Design the rotating shell of a drone's outrunner motor. It links the magnet ring to the shaft and carries the propeller on top.

Heights from the motor's mounting face:
- magnet ring, 27.16 mm outside, 5.1 to 13.9 mm, bonded in;
- shaft seat 5.53 mm, knurled, above a 7 mm collar whose top is at 15.2 mm;
- propeller hub, 13.2 mm across, plastic, standing at 18.4 mm and clamped with 1,000 N;
- coils, out to 10.1 mm radius, topping out at 14.4 mm;
- motor leads, passing out below up to 3.6 mm.

It turns at 30,000 rpm, passes on 0.2 N m and must let cooling air reach the coils. The propeller's lift goes through nut and shaft. Outside diameter up to 35 mm. The propeller must not slip. 12,000 pieces a year, for dry, dusty air.

At 30,000 rpm mass at the rim costs most, so skirt and top are one light piece: 7075-T6, turned, milled and anodised.

The 27.2 mm bore leaves 0.02 mm a side for the bond, and a shoulder at 13.9 mm stops the ring. The skirt is 28.4 mm outside, a 0.6 mm wall, since the ring inside stiffens it. It ends at 4.8 mm, 1.2 mm above the leads.

The top has five spokes, each split into two limbs about 1.1 mm wide, with open windows between for air. The spokes deepen from 1.7 mm at the rim to 3.1 mm at the hub, where the torque acts on the smallest radius. Their underside clears the coils by more than 0.4 mm.

The hub bore is 5.5 mm, a press on the knurl. Ten grooves, 0.2 mm deep, in the 11.6 mm seat let the plastic hub bed in, so that it does not rely on friction alone.

The model, in build123d:

```python
"""Bell."""

import math
from build123d import *

BELL_D, BELL_WINDOW_R = 28.4, 13
Z_SKIRT, Z_RIM, Z_PROP = 4.8, 15.7, 18.4
PROP_SEAT_D, SPOKES, SPOKE_ROOT_R = 11.6, 5, 6
SPOKE_HALF_ROOT, SPOKE_HALF_RIM, SPLIT_ROOT_D, SPLIT_RIM_D, WINDOW_CORNER = 2.3, 1.75, 2.2, 1.3, 0.85
Z_RING_TOP, Z_SPOKE_FOOT, Z_HUB_UNDER, HUB_UNDER_R = 13.9, 14.3, 15.2, 8.5
BELL_BORE = 27.2
SERRATIONS, SERRATION_W, SERRATION_DEPTH, SERRATION_FROM, SERRATION_TO = 10, 1.2, 0.2, 4, 6.6  # the propeller's hub beds into them
HUB_BORE = 5.5
LEAD_IN = 0.3


def section(points):
    """Half a section, (radius, height) at each corner, ready to revolve about z."""
    return Plane.XZ * Face(Wire.make_polygon(points))


def bell_outside():
    r = BELL_D / 2
    return [(r - 0.25, Z_SKIRT), (r, Z_SKIRT + 0.8), (r, Z_RIM - 0.5), (r - 0.5, Z_RIM), (PROP_SEAT_D / 2, Z_PROP)]


def bell_inside():
    r = BELL_BORE / 2
    return [(r + 0.1, Z_SKIRT), (r, Z_SKIRT + LEAD_IN), (r, Z_RING_TOP), (BELL_WINDOW_R - 0.2, Z_RING_TOP), (BELL_WINDOW_R - 0.2, Z_SPOKE_FOOT), (HUB_UNDER_R, Z_HUB_UNDER)]


def bell_windows():
    """One window between two spokes, and the split down the middle of one spoke."""
    step = 360 / SPOKES
    with BuildSketch(mode=Mode.PRIVATE) as window:
        Circle(BELL_WINDOW_R)
        Circle(SPOKE_ROOT_R, mode=Mode.SUBTRACT)
        flank = [Vector(SPOKE_ROOT_R - 1, SPOKE_HALF_ROOT), Vector(BELL_WINDOW_R + 4, 2 * SPOKE_HALF_RIM - SPOKE_HALF_ROOT + 0.25)]
        other = [Vector(p.X, -p.Y).rotate(Axis.Z, step) for p in reversed(flank)]
        Polygon(*flank, *other, align=None, mode=Mode.INTERSECT)
        fillet(window.vertices(), WINDOW_CORNER)
    with BuildSketch(mode=Mode.PRIVATE) as split:
        a, b = SPOKE_ROOT_R + SPLIT_ROOT_D / 2, BELL_WINDOW_R - SPLIT_RIM_D / 2 - 0.3
        sin = (SPLIT_ROOT_D - SPLIT_RIM_D) / 2 / (b - a)
        touch = [(x + d / 2 * sin, d / 2 * math.sqrt(1 - sin * sin)) for x, d in ((a, SPLIT_ROOT_D), (b, SPLIT_RIM_D))]
        Polygon(*[(x, -y) for x, y in touch], *touch[::-1], align=None)
        for x, d in ((a, SPLIT_ROOT_D), (b, SPLIT_RIM_D)):
            with Locations((x, 0)):
                Circle(d / 2)
    return window.sketch, split.sketch


bore = HUB_BORE / 2
with BuildPart() as bell:
    revolve(section(bell_outside() + [(bore, Z_PROP), (bore, Z_HUB_UNDER + LEAD_IN), (bore + LEAD_IN, Z_HUB_UNDER)] + bell_inside()[::-1]))
    with BuildSketch(Plane.XY.offset(Z_RING_TOP - 1)):
        for opening in bell_windows():
            with PolarLocations(0, SPOKES):
                add(opening)
    extrude(amount=Z_PROP, mode=Mode.SUBTRACT)
    with BuildSketch(Plane.XY.offset(Z_PROP)):
        with PolarLocations((SERRATION_FROM + SERRATION_TO) / 2, SERRATIONS):
            SlotCenterToCenter(SERRATION_TO - SERRATION_FROM, SERRATION_W)
    extrude(amount=-SERRATION_DEPTH, mode=Mode.SUBTRACT)

result = bell.part
```
